This cover closes the top of a street robot's chassis, from the wheel housings up to the waist of its torso, and keeps rain off the electronics. Heights are from the ground; other distances are from the robot's middle.
- Below: the lower body's top edge, 650 x 1,010 mm, at 566 mm.
- Above: the torso's lower edge, at 816 mm. Inside it is 448 mm wide, from 207 mm ahead to 372 mm behind.
- It is lowered over a mast whose shelf is 412 mm wide.
- Four posts on the chassis floor support it from below, 250 mm to each side, 275 mm ahead and behind.
- A lidar stand sits on the front, with a 24.7 mm cable spigot 370 mm ahead and a 7.7 mm peg 427 mm ahead.
- A service opening in the back, 240 x 120 mm, is centred at 722 mm. Its cover has four M4 screws, 270 x 80 mm apart.
- Outdoors, -20 to 50 °C. 60 a year.

A shell about a metre long, 60 times a year, suits vacuum forming: one single-sided tool, and ABS that takes paint. The shape narrows all the way from belt to waist, so it lifts straight off the tool.

Water decides the edges. The skirt ends at 558 mm, 8 mm below the top of the lower body, and hangs outside it. At the waist the shell rises to 830 mm inside the torso, so the torso laps over it by 14 mm. Rain thus always runs to the outside. The opening there is about 434 mm wide, which clears the mast's shelf by 11 mm a side.

The wall is 4 mm. The posts are bonded to its underside, so no screw shows on top. A router cuts the rear opening, and four 6 mm holes round it take blind rivet nuts, because 4 mm of ABS holds no M4 thread for long. Two holes at the front locate the lidar stand.

The part in CadQuery (millimetres):

```python
"""Deck."""

import math
import cadquery as cq

WALL = 4
BELT_Z = 558
DECK_TOP = 830
DECK_ROWS = (
    (536, 334, -514, 514, 7.5, 0.31, 0), (556, 332, -512, 512, 7.5, 0.31, 0), (576, 330, -510, 510, 7.5, 0.31, 0),
    (585, 325, -505, 505, 7.5, 0.31, 0), (591, 314, -495, 494, 7.5, 0.31, 0), (607, 272, -462, 444, 6.6, 0.27, 20),
    (614, 258, -450, 428, 6.2, 0.25, 28), (627, 250, -443, 418, 6.2, 0.23, 30), (648, 244, -431, 411, 6, 0.21, 32),
    (674, 239, -396, 404, 5.2, 0.21, 42), (705, 235, -338, 397, 4.3, 0.21, 60), (742, 231, -276, 389, 3.6, 0.22, 75),
    (780, 228, -232, 380, 3.1, 0.22, 80), (816, 223, -205, 371, 2.9, 0.22, 80), (850, 218, -185, 362, 2.9, 0.21, 80))
LIDAR_Y = -452
LIDAR_CABLE_Y = 82
DECK_HOLES = ((25, LIDAR_CABLE_Y), (8, 25))  # diameter, and y from the lidar: the pedestal's spigot and peg
HATCH_Z = 722
HATCH_W = 240
HATCH_H = 120
RIVET_NUT_D = 6
SIDES = (1, -1)


def polar(radius, degrees):
    return radius * math.cos(math.radians(degrees)), radius * math.sin(math.radians(degrees))


def corners(width, length, x=0, y=0):
    return [(x + a * width / 2, y + b * length / 2) for a in SIDES for b in SIDES]


def eased(rows, count):
    """Rows at even steps, on curves that pass through the given ones and never overshoot them."""
    steps = [math.hypot(b[0] - a[0], max(abs(v - u) for u, v in zip(a[1:4], b[1:4]))) ** 0.6 for a, b in zip(rows, rows[1:])]
    rates = [[(v - u) / h for u, v in zip(a, b)] for a, b, h in zip(rows, rows[1:], steps)]
    slopes = [rates[0], *([2 * p * q / (p + q) if p * q > 0 else 0 for p, q in zip(a, b)] for a, b in zip(rates, rates[1:])), rates[-1]]
    out = []
    for i in range(count):
        s, k = i * sum(steps) / (count - 1), 0
        while k < len(steps) - 1 and s > steps[k]:
            s, k = s - steps[k], k + 1
        t, h = s / steps[k], steps[k]
        out.append([(1 + 2 * t) * (1 - t) ** 2 * a + t * (1 - t) ** 2 * h * p + t * t * (3 - 2 * t) * b + t * t * (t - 1) * h * q
                    for a, b, p, q in zip(rows[k], rows[k + 1], slopes[k], slopes[k + 1])])
    return out


def ring(z, half, front, back, full, taper, widest, count=40):
    """Points round one row, from the back. Fullness 2 is an ellipse, 8 nearly a rectangle."""
    points, middle = [], (front + back) / 2
    for k in range(count):
        c, s = polar(1, 360 * k / count)
        r = (abs(s) ** full + abs(c) ** full) ** (-1 / full)
        u, v = -r * s, r * c
        points.append(cq.Vector(half * u * (1 - taper * v * v), middle + v * (back - middle) + (widest - middle) * (1 - v * v), z))
    return points


def heading(loop, k):
    n = len(loop)
    return (loop[(k + 1) % n] - loop[k - 1]) * 8 - (loop[(k + 2) % n] - loop[k - 2])


def closed_spline(points):
    return cq.Wire.assembleEdges([cq.Edge.makeSpline(points, periodic=True, parameters=list(range(len(points) + 1)))])


def skin(rows, inset=0.0):
    """The smooth solid through the rows; with inset, the one that lies so far inside it."""
    count = 2 * len(rows) + 6
    net, wires = [ring(*row) for row in eased(rows, count)], []
    for i, loop in enumerate(net):
        points, up = [], (loop[0] - loop[len(loop) // 2]).cross(loop[len(loop) // 4] - loop[0]).normalized()
        for k, p in enumerate(loop):
            out = heading(loop, k).cross(net[min(i + 1, count - 1)][k] - net[max(i - 1, 0)][k]).normalized()
            if i in (0, count - 1):
                flat = heading(loop, k).cross(up).normalized()
                out = flat * (1 / flat.dot(out))
            points.append(p - out * inset)
        wires.append(closed_spline(points))
    return cq.Solid.makeLoft(wires)


def seat(body, x, z):
    """The tangent plane where a line towards the back leaves the body: z points out, x lies level."""
    inside = cq.Edge.makeLine(cq.Vector(x, 0, z), cq.Vector(x, 600, z)).intersect(body)
    point = max(inside.Vertices(), key=lambda v: v.Y).Center()
    normal = cq.Workplane(obj=body).faces("not %PLANE").val().normalAt(point)
    return cq.Plane(point, cq.Vector(0, 0, 1).cross(normal), normal)


outside = skin(DECK_ROWS)

deck = (
    cq.Workplane("XY", origin=(0, 0, BELT_Z))
    .box(800, 1200, DECK_TOP - BELT_Z, centered=(True, True, False))
    .intersect(cq.Workplane(obj=outside))
    .cut(cq.Workplane(obj=skin(DECK_ROWS, WALL)))
)

for d, y in DECK_HOLES:
    deck = deck.cut(cq.Workplane("XY", origin=(0, LIDAR_Y + y, 620)).circle(d / 2).extrude(100))

hatch = (
    cq.Workplane("XZ", origin=(0, 0, HATCH_Z))
    .rect(HATCH_W, HATCH_H)
    .extrude(-600)
    .edges("|Y")
    .fillet(20)
)
deck = deck.cut(hatch)

for x, z in corners(HATCH_W + 30, HATCH_H - 40, y=HATCH_Z):
    deck = deck.cut(cq.Workplane(seat(outside, x, z)).workplane(offset=-10).circle(RIVET_NUT_D / 2).extrude(16))

result = deck
```
